Under each coil of a transformer lies an insulating plate. The yoke carries its middle; outside the yoke, four blocks must carry it on the steel clamps, against the screws that press the coil from above.

Datum: the limb's axis, and the top face of the clamp's flange.
- The flange is earthed and reaches from 88 to 128 mm out from the axis, in front and behind.
- The plate's underside is 30 mm above the flange.
- The screws press 54 mm to either side of the axis and 112 mm out, with 2 kN each. The coil adds about 87 kg, shared by four blocks.
- The windings above begin 92 mm out and go on beyond 150 mm.
- The limb's outermost sheets end 86 mm out, and reach 30 mm to either side of the axis.
- The high-voltage winding ends 32 mm above the plate's underside.
- Mineral oil, up to 100 °C.

Twelve are needed per transformer, 4,800 a year.

This is a plain strut, so it is a plain cuboid, sawn from planed bar: 40 x 48 mm and 30 mm high. The height is exactly the step from flange to plate, and keeps the plate level with the yoke's top.

Densified wood is stiff, insulates and stands hot oil. As the block insulates, the earthed flange stays 30 + 32 = 62 mm from the high-voltage winding.

Centred 54 mm sideways and 114 mm out, the block stands almost in line with its screw, so the force runs straight down through the coil. It starts 90 mm out, clear of the limb's sheets. It ends at 138 mm, 10 mm beyond the flange, to support the plate further out beneath the windings.

Only 38 mm of its depth therefore rests on steel. The pressure there is (2,000 + 87 x 9.81 / 4) / (40 x 38) = 1.5 MPa, a light load for this wood.

The model, in build123d:

```python
"""Pressure block. The origin is the middle of its underside, on the flange's top face, 54 mm sideways and 114 mm out from the limb's axis."""

from build123d import *

PACKETS = [(140, 92), (130, 120), (110, 146), (90, 160), (60, 172)]  # strip width, depth of the stack over it
CORE_W = PACKETS[0][0]
CLAMP_H = 80
BLOCK = (40, 48, (CORE_W - CLAMP_H) / 2)


def plate(length, width, thickness, holes=(), hole_d=0, corner=0):
    with BuildPart() as piece:
        with BuildSketch() as face:
            Rectangle(length, width)
            if corner:
                fillet(face.vertices(), corner)
            if holes:
                with Locations(*holes):
                    Circle(hole_d / 2, mode=Mode.SUBTRACT)
        extrude(amount=thickness)
    return piece.part


result = plate(*BLOCK)
```
